A plastic fuel tank stands on two shelves by an ear at each end. One of these parts holds each ear down. Datum: the shelf's top and the middle of the ear, front to back.

- Ear: 172 deep and 222 high, with 19 mm radii along its top edges. It is moulded, so its height varies by a millimetre or two.
- Between the tank's body and the ear's rounded end there are 48 mm of flat width.
- In front, the shelf has a 6.6 mm hole for an M6 bolt from above, 102 from the middle.
- Behind, an upright lip lies flush with the ear's rear face, with a 6.6 mm hole 17 below the shelf's top.
- A full tank weighs 180 N; on rough ground it may pull up with its own weight, shared by two.
- It must hold tight without rattling, and come off with ordinary spanners.

3,000 a year, outdoors.

The ear's height varies, so the part has to be pulled down before it is fixed. I bolt the front foot to the shelf first, then press the tail down behind and tighten its bolt. The tail's hole is a 12 × 6.6 upright slot, which gives 2.7 mm either way.

That takes up the height only behind. In front, a foot that simply lies on the shelf holds the band 222 mm above it, so over an ear 2 mm low the band stands 2 mm clear and the tank can knock there. So I make the front leg 3 mm shorter: the foot starts 1 to 5 mm above the shelf, and its bolt bends it down and draws the band onto the ear.

It is a band 28 mm wide, folded to the ear's outline with 19 mm inside radii at the top, so it lies on the plastic and doesn't dig in. In front it ends in a 26 mm foot turned outwards; behind, it runs straight down 28 mm past the shelf, flat against the lip.

Each strap holds 90 N, 45 N a leg. The slot leaves 21.4 × 1.5 = 32 mm² of steel, which hardly feels that. The front foot works harder, since it bends between leg and bolt: 45 N × 15 mm on 28 × 1.5² / 6 = 10.5 mm³ gives 64 MPa, under half of DC01's least yield point of 140 MPa. Drawing the shorter leg's foot down by up to 5 mm does bend it past that point, so it keeps a set, which soft DC01 bears without cracking. It yields only at 140 × 10.5 / 15 = 98 N, so it still pulls the band down with about twice the 45 N. So strength is no issue, and 1.5 mm DC01 still folds easily. It is laser cut, bent and zinc plated.

The model, in CadQuery:

```python
"""Strap."""

import cadquery as cq

M6_CLEAR = 6.6
T = 1.5
SHELF = 424
TANK_R = 19
EAR_Y = 809
EAR_D = 172
EAR_H = 222
STRAP_W = 28
STRAP_FOOT = 26
STRAP_LIFT = 3  # the foot starts so far above the shelf; its bolt draws it down
STRAP_TAIL = 28
STRAP_SLOT = 12
STRAP_BOLT_Y = EAR_Y - EAR_D / 2 - 16
STRAP_BOLT_Z = SHELF - 17

y = EAR_D / 2 + T
bend_y = EAR_D / 2 - TANK_R
bend_z = EAR_H - TANK_R

strap = (
    cq.Workplane("YZ")
    .moveTo(y, -STRAP_TAIL)
    .lineTo(y, bend_z)
    .tangentArcPoint((bend_y, EAR_H + T), relative=False)
    .lineTo(-bend_y, EAR_H + T)
    .tangentArcPoint((-y, bend_z), relative=False)
    .lineTo(-y, STRAP_LIFT + 2 * T)
    .tangentArcPoint((-y - T, STRAP_LIFT + T), relative=False)
    .lineTo(-y - STRAP_FOOT, STRAP_LIFT + T)
    .lineTo(-y - STRAP_FOOT, STRAP_LIFT)
    .lineTo(-y - T, STRAP_LIFT)
    .tangentArcPoint((T - y, STRAP_LIFT + 2 * T), relative=False)
    .lineTo(T - y, bend_z)
    .tangentArcPoint((-bend_y, EAR_H), relative=False)
    .lineTo(bend_y, EAR_H)
    .tangentArcPoint((y - T, bend_z), relative=False)
    .lineTo(y - T, -STRAP_TAIL)
    .close()
    .extrude(STRAP_W / 2, both=True)
)

bolt_hole = (
    cq.Workplane("XY", origin=(0, STRAP_BOLT_Y - EAR_Y, STRAP_LIFT))
    .circle(M6_CLEAR / 2)
    .extrude(1.5 * T, both=True)
)
slot = (
    cq.Workplane("XZ", origin=(0, y, STRAP_BOLT_Z - SHELF))
    .slot2D(STRAP_SLOT, M6_CLEAR, 90)
    .extrude(2 * T, both=True)
)

result = strap.cut(bolt_hole).cut(slot)
```
